- Covers the top of a robot's pointed nose, in front of its turret.
- Datum, in the panel's plane: the middle of the turret's sill; x to the left, y up the slope. The plane falls forward by 1 in 5.
- Front panels: edges from (0, −181.5) to (±538, −69.3).
- Side skirts: edges along x = ±538, from y = −69.3 to 45.9.
- Turret: sill on y = 0 between its side walls, whose outer faces stand at x = ±422.
- Outside those walls, side pods' fronts stand on the panel at about y = 47.
- Lifting lugs, 12 mm thick and 56 mm long, rise vertically at (±483, −27.5).
- Spray and fire; no lifting load.
- 30 a year.

All the edges lie in one plane, so the cover can be a single flat panel with no bends. I cut it by laser from 2 mm stainless 304, to match the sheets it is welded to.

In front and at the skirts the corners meet the neighbours' corners, which leaves an open groove for the weld.

Beside the turret two wings run up the slope. They end at y = 51, about 4 mm behind the foot of the pods' fronts, so those stand on sheet and small errors of fit leave no gap. The wings' outer corners are cut off at 45 degrees.

The lugs pass through slots of 12.2 × 58.1 mm. A 56 mm lug measures 57.1 mm along the slope, and the rest lets each lug drop in from above before its slot is welded shut.

The model, in build123d:

```python
"""Nose top."""

import math
from build123d import *

SIDES = (1, -1)  # left, right
SLIP = 0.2  # play of a spigot that is welded into its hole
SKIN = 2
SKIRT_X = 538
SILL_Y = -700
NOSE_SLOPE = 0.2
NOSE_CORNER_Y, NOSE_TIP_Y = -768, -878
TURRET_X = 420
POD_FOOT_Y = -655
LUG_T, LUG_LENGTH, LUG_X = 12, 56, 483
FRONT_LUG = (LUG_X, -727, 621, 20, 608)


def ring(points):
    return list(zip(points, points[1:] + points[:1]))


def both_sides(half):
    """An outline that is symmetric in x, from its left half."""
    return half + [(-p[0], *p[1:]) for p in reversed(half) if p[0]]


def flat(points):
    """A face on the sketch plane through the given corners."""
    area = sum(a[0] * b[1] - a[1] * b[0] for a, b in ring(list(points)))
    return Face(Wire.make_polygon(points if area > 0 else points[::-1]))


TURRET_FACE_X = TURRET_X + SKIN

stretch, tuck = math.hypot(1, NOSE_SLOPE), 5  # the wings run on under the pods' fronts
half = [(0, NOSE_TIP_Y), (SKIRT_X, NOSE_CORNER_Y), (SKIRT_X, POD_FOOT_Y), (SKIRT_X - tuck, POD_FOOT_Y + tuck), (TURRET_FACE_X, POD_FOOT_Y + tuck), (TURRET_FACE_X, SILL_Y)]
with BuildPart() as piece:
    with BuildSketch():
        add(flat(both_sides([(x, (y - SILL_Y) * stretch) for x, y in half])))
        with Locations([(side * FRONT_LUG[0], (FRONT_LUG[1] - SILL_Y) * stretch) for side in SIDES]):
            Rectangle(LUG_T + SLIP, LUG_LENGTH * stretch + 1, mode=Mode.SUBTRACT)
    extrude(amount=SKIN)

result = piece.part
```
